The strut of a drone's landing leg, between a socket under the arm and a foot.

- Datum: the ground under the craft.
- Upper end: stands against a level face 296 mm up; the socket holds the first 36 mm.
- Lower end: stands on a level floor 2.5 mm up and 159 mm further out; the foot holds about 30 mm.
- Both fittings are bored for a 10 mm tube. The foot is only 13 mm across at its mouth, too slim to be bored for 12 mm.
- Load: 125 N straight up on the foot, which slides on a smooth floor, without lasting bend.
- Arm and socket stand about 180 N at the foot. In a crash this piece must give way before them.
- Its ends must set the foot level without a jig for the angle.
- 8,000 a year.

The strut has to yield somewhere between 125 and 180 N at the foot. Over 293.5 mm down and 159 mm out it leans 28.5° and measures 334 mm.

At the socket's mouth the lever is 142 mm, and about 170 mm once the strut has bent outward, so 125 N makes 21 N m. A 10 × 1 mm tube has a section modulus of 58 mm³. In 7075-T6, at about 480 MPa, it yields at 28 N m, near 150 N at the foot. In 6061-T6 it would yield at 14 N m and fail the landing. A 12 × 1 mm tube in 7075-T6 would last to about 240 N and break the socket first.

Both ends are sawn at the same 28.5° mitre. They sit flat on the level faces, which turns the fittings to their right angle while the epoxy sets. The tube is anodised clear except where it is bonded.

The model, in build123d:

```python
"""Leg tube. Both ends are mitred level, which seats and clocks it in socket and foot. Origin in the middle of the upper end; z runs down the tube."""

import math
from build123d import *

LEG_SPLAY = 28.5
LEG_L = 334
LEG_D = 10
LEG_WALL = 1
SPLAY = math.radians(LEG_SPLAY)

level = (-math.sin(SPLAY), 0, math.cos(SPLAY))
with BuildPart() as tube:
    with Locations((0, 0, LEG_L / 2)):
        Cylinder(LEG_D / 2, LEG_L + 2 * LEG_D)
    Hole(LEG_D / 2 - LEG_WALL)
    split(bisect_by=Plane((0, 0, 0), z_dir=level), keep=Keep.TOP)
    split(bisect_by=Plane((0, 0, LEG_L), z_dir=level), keep=Keep.BOTTOM)

result = tube.part
```
